At each end of a guide carriage, two streams of 2.381 mm balls turn through 180°. An end cap forms the outer walls of these turns. Your part forms the inner walls and closes the grease channel moulded in the cap.

Take heights from the rail's foot, widths from its middle, and depth from the steel block's end face:
- Ball paths: radius 2.25 about upright axes 8.5 out, ball centres 5.5 up, in a passage 2.6 mm wide.
- Room in the cap: 1.3 deep, above 8.85 over the full 26.6 width and above 7.45 within 8.5 of the middle, up to 12.7, with the cap's top corners cut off 1.5 at 45°. Around each axis is a half-round seat of 1.35 radius, down to 3.95.
- Rail: 12 wide, 8 high; stay 0.3 clear.
- The cap's pegs, 1.68 over crush ribs, pass at (±10.6, 10.6), and M2 screws at (±7.3, 10.2).

It sees grease and −10 to 80 °C. Make 400,000 a year.

Balls rub past this part all the time, and its guides must hold their shape in grease at 80 °C. Glass-filled nylon, PA6-GF30, suits that, and moulding gives the curved guides directly.

The plate is 1.3 mm thick, so it fills the cap's recess and is clamped between cap and steel. Its flat face covers the grease channel, and it has no hole at the grease port, so grease must flow sideways to the turns.

Two half-round stems of 1.3 mm radius hang into the seats. Where the balls pass, each is waisted to 2.25 − 1.3 = 0.95 mm radius, which guides the ball on a round surface. The stems stop at 4.4 mm, 0.45 mm above the seat's floor, leaving room for a gate scar.

Small chamfers where the balls cross to the steel prevent a step. Peg holes of 1.6 mm crush the ribs and centre the plate; the 2.2 mm screw holes only clear.

The part in OpenSCAD (millimetres):

```openscad
// Return plate, lying flat: x across the rail from its middle, y up from the rail's foot,
// z from the steel block's end face into the cap.

$fn = 96;

RAIL_W = 12;
RAIL_H = 8;
RAIL_CHAMFER = 0.5;
BALL_D = 2.381;  // 3/32 inch
BALL_X = 6.25;  // centres of the loaded rows, in the rail's grooves
BALL_Y = 5.5;
TURN_R = 2.25;
PASSAGE_D = 2.6;
MOUTH_D = 2.9;  // steel and plastic are both chamfered where the passage crosses a joint
TURN_X = BALL_X + TURN_R;
RETURN_X = BALL_X + 2 * TURN_R;
BLOCK_W = 27;
TOP = 13;
SCREW_X = 7.3;
SCREW_Y = 10.2;
SCREW_HOLE = 2.2;
CAP_W = 26.6;
CAP_TOP = 12.7;
CAP_BOTTOM = 3.1;
SHOULDER = 1.5;
HEEL = 0.7;
BLEND_R = 0.6;
DRAFT = 0.6;
PLATE_T = 1.3;
PLATE_BOTTOM = 8.9;
SEAM = 0.05;
CAP_PLAY = 0.3;
WEB_BOTTOM = 7.5;  // where the plate reaches down inside the cap
GUIDE_BOTTOM = 4.4;
NEST_PLAY = 0.05;
PEG_X = 10.6;
PEG_Y = 10.6;
PEG_HOLE = 1.6;
eps = 0.01;

// Corners of an upright rectangle, chamfered at the top and at the bottom.
function chamfered(width, bottom, top, shoulder, heel) =
    let (x = width / 2) [
        [x - heel, bottom], [x, bottom + heel],
        [x, top - shoulder], [x - shoulder, top],
        [shoulder - x, top], [-x, top - shoulder],
        [-x, bottom + heel], [heel - x, bottom]
    ];

// The rail without its grooves, grown by the play.
module rail_outline(play, heel = RAIL_CHAMFER) {
    polygon(chamfered(RAIL_W + 2 * play, -play, RAIL_H + play,
                      RAIL_CHAMFER + play * (2 - sqrt(2)), heel));
}

// The cap's outline as a drafted slab, with a chamfer round its upper face.
module cap_slab() {
    trim = BLEND_R * (2 - sqrt(2));
    centres = chamfered(CAP_W - 2 * BLEND_R, CAP_BOTTOM + BLEND_R, CAP_TOP - BLEND_R,
                        SHOULDER - trim, HEEL - trim);
    hull()
        for (p = centres)
            translate(p) {
                cylinder(h = PLATE_T - SEAM * cos(DRAFT),
                         r1 = BLEND_R + PLATE_T * tan(DRAFT),
                         r2 = BLEND_R + SEAM * sin(DRAFT));
                cylinder(h = PLATE_T, r = BLEND_R - SEAM);
            }
}

// The part of a cap's inner face that the return plate takes up.
module rebate() {
    translate([-TURN_X, WEB_BOTTOM])
        square([2 * TURN_X, TOP - WEB_BOTTOM]);
    translate([-BLOCK_W / 2, PLATE_BOTTOM])
        square([BLOCK_W, TOP - PLATE_BOTTOM]);
}

// Chamfers where the ball turns meet the block.
module mouths() {
    for (side = [-1, 1], x = [BALL_X, RETURN_X])
        translate([side * x, BALL_Y, -eps])
            cylinder(h = (MOUTH_D - BALL_D) / 2 + eps, r1 = MOUTH_D / 2 + eps, r2 = BALL_D / 2);
}

// A half-round stem, waisted where the balls pass round it.
module return_guide() {
    rotate([90, 0, 180])
        rotate_extrude(angle = 180)
            difference() {
                translate([0, GUIDE_BOTTOM - BALL_Y])
                    square([PLATE_T, PLATE_BOTTOM - GUIDE_BOTTOM + eps]);
                translate([TURN_R, 0])
                    circle(d = PASSAGE_D);
            }
}

module hole(d) {
    translate([0, 0, -eps])
        cylinder(h = PLATE_T + 2 * eps, d = d);
}

module plate() {
    difference() {
        union() {
            difference() {
                intersection() {
                    cap_slab();
                    translate([0, 0, -eps])
                        linear_extrude(PLATE_T + 2 * eps)
                            rebate();
                }
                translate([0, 0, -eps])
                    linear_extrude(PLATE_T + 2 * eps)
                        rail_outline(CAP_PLAY + NEST_PLAY);
            }
            for (side = [-1, 1])
                translate([side * TURN_X, BALL_Y, 0])
                    return_guide();
        }
        mouths();
        for (side = [-1, 1]) {
            translate([side * SCREW_X, SCREW_Y, 0])
                hole(SCREW_HOLE);
            translate([side * PEG_X, PEG_Y, 0])
                hole(PEG_HOLE);
        }
    }
}

plate();
```
